At the tail of a racing quadcopter a video antenna sticks out backwards and gets hit in most crashes. This part holds it and should give way without breaking or letting go.

Datum: midway between the two rear posts, at the underside of the roof plate.
- Posts: hexagons, 5.5 mm across flats, at 7.13 mm either side, flats facing sideways. The part slides down them before the roof goes on.
- Antenna: a round sleeve, 4.4 mm in diameter, pushed in from behind, its axis 4.8 mm below datum and pointing straight back.
- Its cable leaves forward. The plug on the end, 2 mm across, must pass through first.
- Stay within 12 mm of the roof; wiring lies below.

The antenna weighs 1.5 g. Dry outdoor use, 0 to 35 °C. 1,500 a year, fitted without screws or glue.

A part that must flex in a crash and grip without fasteners wants to be rubbery, so I mould it in TPU of about Shore 85A. It holds by its own stretch.

The two hexagon holes are 5.4 mm across flats, 0.1 mm under the posts: enough to stop rattle, easy to slide down. The antenna's bore is 4.0 mm for a 4.4 mm sleeve and grips it over about 7 mm. The tighter fit belongs there, because that joint takes the pull. Every entry has a 0.5 mm lead-in. Ahead of the sleeve the bore narrows to about 2.8 mm, which stops the antenna and still passes the 2 mm plug.

Rings of 9 mm round the posts are joined by a 5 mm web, and a 7.4 mm tube carries the antenna. The part is 9 mm high. The mould parts at the antenna's axis, with 1 degree of draft both ways, and a slide forms the bore from behind.

The model, in CadQuery:

```python
"""Antenna mount."""

from math import cos, radians, sin, sqrt, tan
import cadquery as cq

WHEELBASE, MOTOR_BEARING, ARM_SWEEP = 220, 41, 31.5
MOTOR_X, MOTOR_Y = WHEELBASE / 2 * cos(radians(MOTOR_BEARING)), WHEELBASE / 2 * sin(radians(MOTOR_BEARING))
REAR_POST_AT = 89
POST_FLATS = 5.5
DRAFT = 1
MOUNT_GRIP, ANTENNA_GRIP, MOUNT_MOUTH = 0.1, 0.4, 0.5  # by so much the TPU, Shore 85A, is stretched on standoffs and on the antenna; their lead-in
MOUNT_HIGH, MOUNT_RING, MOUNT_WEB, MOUNT_TUBE, MOUNT_FRONT, MOUNT_BACK = 9, 9, 5, 7.4, 3, 6.3
ANTENNA_DROP = 4.8
SLEEVE_D = 4.4


def on_arm(inward, aside=0.0):
    """A point of the rear left arm in plan: so far in from the motor, and so far aft of the arm's middle."""
    c, s = cos(radians(ARM_SWEEP)), sin(radians(ARM_SWEEP))
    return MOTOR_X - inward * c - aside * s, MOTOR_Y - inward * s + aside * c


REAR_POST_X, REAR_POST_Y = on_arm(REAR_POST_AT)


def antenna_seat():
    """The bore that grips the antenna's sleeve, and the way out for its cable."""
    grip = (SLEEVE_D - ANTENNA_GRIP) / 2
    return (
        cq.Workplane("XY", origin=(0, 0, -ANTENNA_DROP))
        .polyline([(0, -MOUNT_FRONT), (1.4, -MOUNT_FRONT), (1.45, -1), (grip, -1), (grip, MOUNT_BACK - MOUNT_MOUTH), (grip + MOUNT_MOUTH, MOUNT_BACK), (0, MOUNT_BACK)])
        .close()
        .revolve(360, (0, 0, 0), (0, 1, 0))
    )


def post_holes():
    """Tight on the rear standoffs."""
    flats = POST_FLATS - MOUNT_GRIP
    mouth = (
        cq.Workplane("XY", origin=(0, 0, MOUNT_MOUTH - MOUNT_HIGH))
        .polygon(6, flats, circumscribed=True)
        .workplane(offset=-MOUNT_MOUTH)
        .polygon(6, flats + 2 * MOUNT_MOUTH * tan(radians(30)), circumscribed=True)
        .loft(ruled=True)
    )
    hole = (
        cq.Workplane("XY", origin=(0, 0, MOUNT_MOUTH - MOUNT_HIGH))
        .polygon(6, flats, circumscribed=True)
        .extrude(MOUNT_HIGH - MOUNT_MOUTH)
        .union(mouth)
    )
    return hole.translate((REAR_POST_X, 0, 0)).union(hole.translate((-REAR_POST_X, 0, 0)))


def plan():
    """Two rings and the web between them."""
    ring, web = MOUNT_RING / 2, MOUNT_WEB / 2
    web_end = REAR_POST_X - sqrt(ring**2 - web**2)
    return (
        cq.Workplane("XY", origin=(0, 0, -ANTENNA_DROP))
        .moveTo(-web_end, -web)
        .lineTo(web_end, -web)
        .threePointArc((REAR_POST_X + ring, 0), (web_end, web))
        .lineTo(-web_end, web)
        .threePointArc((-REAR_POST_X - ring, 0), (-web_end, -web))
        .close()
    )


tube = (
    cq.Workplane("XZ", origin=(0, -MOUNT_FRONT, -ANTENNA_DROP))
    .circle(MOUNT_TUBE / 2)
    .extrude(-(MOUNT_FRONT + MOUNT_BACK))
)

mount = (
    plan().extrude(ANTENNA_DROP, taper=DRAFT)
    .union(plan().extrude(ANTENNA_DROP - MOUNT_HIGH, taper=DRAFT))
    .union(tube)
    .cut(antenna_seat())
    .cut(post_holes())
)

result = mount
```
